The headboard of a cabinet bed is a frame 720 mm high and 22 mm thick, and this upright closes it at either end; 2,000 are needed a year. One edge meets the cabinet's side panel, which has three 8 mm dowel holes, at mid-height and 300 mm above and below, on the middle of the frame's thickness. Its other edge, 78 mm away, takes two 90 mm wide rails, at top and bottom, and a 9 mm panel between them. Rail tongues and panel are both 9 mm thick, enter 13 mm, and lie 7 mm behind the frame's front face. Someone may lean on it with 400 N.

Panel and rail tongues have the same thickness and depth, so one groove can hold them all. It runs the full 720 mm, 9.2 mm wide and 14 mm deep: 0.2 mm of play for assembly, and 1 mm at the bottom for glue. One straight pass on the router replaces separate mortises.

The stile is acacia, 78 × 22 mm, with the grain upright. A 400 N push between two dowels gives about 400 × 300 / 4 = 30 N·m, and roughly 5 MPa in the full section, so strength does not decide the size.

Three 8 mm holes, 28 mm deep, are bored in a jig into the plain edge for the side panel's dowels. They end 36 mm short of the groove. The front face is eased all round, because it shows behind the pillows.

The part in OpenSCAD (millimetres):

```openscad
// Back stile, lying on its back: its height runs along x from the middle,
// its front face is on top, and the groove is on the +y edge.

$fn = 96;
eps = 0.01;

EASE = 1.5;
// panels and stub tenons share one groove
PANEL_T = 9;
GROOVE_PLAY = 0.2;
GROOVE_D = 14;
DOWEL_D = 8;
DOWEL_L = 40;
DOWEL_IN_FACE = 13;
HEIGHT = 1044;
TOP_T = 20;
TOP_Z = HEIGHT - TOP_T;
FRONT_T = 28;
FRONT_Y = -255;
FACE_Y = FRONT_Y - FRONT_T;
HINGE_IN = 3;
HINGE_Y = FACE_Y + HINGE_IN;
HINGE_Z = 279;
STILE_W = 78;
FLOOR_T = FRONT_Y - HINGE_Y;  // the cabinet's floor, on which the headboard stands
DECK_Z = HINGE_Z + FLOOR_T;
BACK_T = 22;
BACK_RECESS = 7;
BACK_H = TOP_Z - DECK_Z;
BACK_STILE_DOWELS = [-300, 0, 300];
EDGE_HOLE = DOWEL_L - DOWEL_IN_FACE + 1;

groove_w = PANEL_T + GROOVE_PLAY;

// Box centred in x and y, standing on z = 0
module block(size) {
    translate([-size.x / 2, -size.y / 2, 0])
        cube(size);
}

module groove() {
    translate([0, STILE_W / 2, BACK_T - BACK_RECESS - groove_w])
        block([BACK_H + 2, 2 * GROOVE_D, groove_w]);
}

module dowel_holes() {
    for (x = BACK_STILE_DOWELS)
        translate([x, -STILE_W / 2 - eps, BACK_T / 2])
            rotate([-90, 0, 0])
                cylinder(d = DOWEL_D, h = EDGE_HOLE + eps);
}

module stile() {
    difference() {
        // eased around the front face
        hull() {
            block([BACK_H, STILE_W, BACK_T - EASE]);
            block([BACK_H - 2 * EASE, STILE_W - 2 * EASE, BACK_T]);
        }
        groove();
        dowel_holes();
    }
}

stile();
```
